The cargo tray of a delivery drone hangs on two uprights, one at each side. This part passes an upright's load into the two leg struts beside it.

- The struts are parallel tubes of 30 mm diameter, 190 mm apart, leaning 20.5° inwards towards the body. Datum: the midpoint between their axes, level with a 3.4 mm hole that each strut has in its outboard wall for an M3 lock screw.
- The upright is a vertical box tube, 60 mm wide along the line between the struts and 20 mm thick. An M6 bolt crosses its width, 41 mm inboard of the datum, square to the struts.
- In a hard landing half of the loaded cargo case, 12 kg at 30 g, pulls down on that bolt: 3.5 kN.
- The part must not slide along the struts.
- Outdoor use, 120 a year.

The pull acts beside the struts, so it twists whatever joins them. Each half of the span takes 1,750 N x 38 mm = 67 N m. I use a solid web, 10 mm thick and 36 mm deep along the struts, where the twist makes about 68 MPa of shear. With bending added I estimate 200 MPa, below the yield of 6061-T6 at about 275.

Round bosses of 40 mm, bored 30.1 mm, leave a thin gap for adhesive on the struts. The 36 mm depth gives the bond its length, and an M3 screw in each boss locks it.

Two lugs, 7 mm thick and 60.4 mm apart, take the upright between them with the bolt in double shear. Radii of 7.5 mm ease the corners where bosses and lugs leave the web. The whole outline has one direction, so it is milled from one side and faced from the other.

CAD program (build123d, mm):

```python
"""Upper brace. The tray's upright hangs between its lugs."""

import math
from build123d import *

CLEAR = {3: 3.4, 4: 4.5, 5: 5.5, 6: 6.6}
LOCK_SCREW = 3
TRACK = 1060
LEAN = 20.5
STRUT_Y = 95
BRACE_AT = 450
BRACE_H = 36
BRACE_BOSS = 40
BRACE_WEB = 10
BRACE_LUG = (52, 7)
STRUT_SEAT = 30.1
TRAY_X = 324
UPRIGHT = (20, 60)
SIN_LEAN = math.sin(math.radians(LEAN))
COS_LEAN = math.cos(math.radians(LEAN))
UPRIGHT_X = TRAY_X + UPRIGHT[0] / 2
LUG_PIN = (TRACK / 2 - BRACE_AT * SIN_LEAN - UPRIGHT_X) / COS_LEAN
ALONG = Rot(0, 90, 0)


def facing(point, way):
    """A place whose z axis points along way: a screw's head stands on that side."""
    return Plane(point, z_dir=way).location


def radial(angle, r, z):
    return Rot(0, 0, angle) * Pos(r, 0, z) * ALONG


def each(frames, places):
    return [frame * place for frame in frames for place in places]


STRUT_PAIR, LUG_SPAN = [Pos(0, y, 0) for y in (-STRUT_Y, STRUT_Y)], UPRIGHT[1] + 2 * BRACE_LUG[1] + 0.4
BRACE_LOCK = radial(0, BRACE_BOSS / 2, 0)
LUG_HOLE = facing((-LUG_PIN, LUG_SPAN / 2, 0), (0, 1, 0))


def holes(places, d, depth=None):
    with Locations(*places):
        Hole(d / 2, depth)


def brace_plan():
    reach, thickness = BRACE_LUG
    with BuildSketch() as plan:
        Rectangle(BRACE_WEB, 2 * STRUT_Y)
        with Locations((0, -STRUT_Y), (0, STRUT_Y)):
            Circle(BRACE_BOSS / 2)
        with Locations(*[(-reach / 2, y * (LUG_SPAN - thickness) / 2) for y in (-1, 1)]):
            Rectangle(reach, thickness)
        fillet([v for v in plan.vertices() if abs(abs(v.X) - BRACE_WEB / 2) < 0.01], 7.5)
        fillet([v for v in plan.vertices() if v.X < 1 - reach], 1.5)
    return plan.sketch


with BuildPart() as part:
    extrude(brace_plan(), BRACE_H / 2, both=True)
    holes(STRUT_PAIR, STRUT_SEAT)
    holes(each(STRUT_PAIR, [BRACE_LOCK]), LOCK_SCREW, 8)
    holes([LUG_HOLE], CLEAR[6])

result = part.part
```
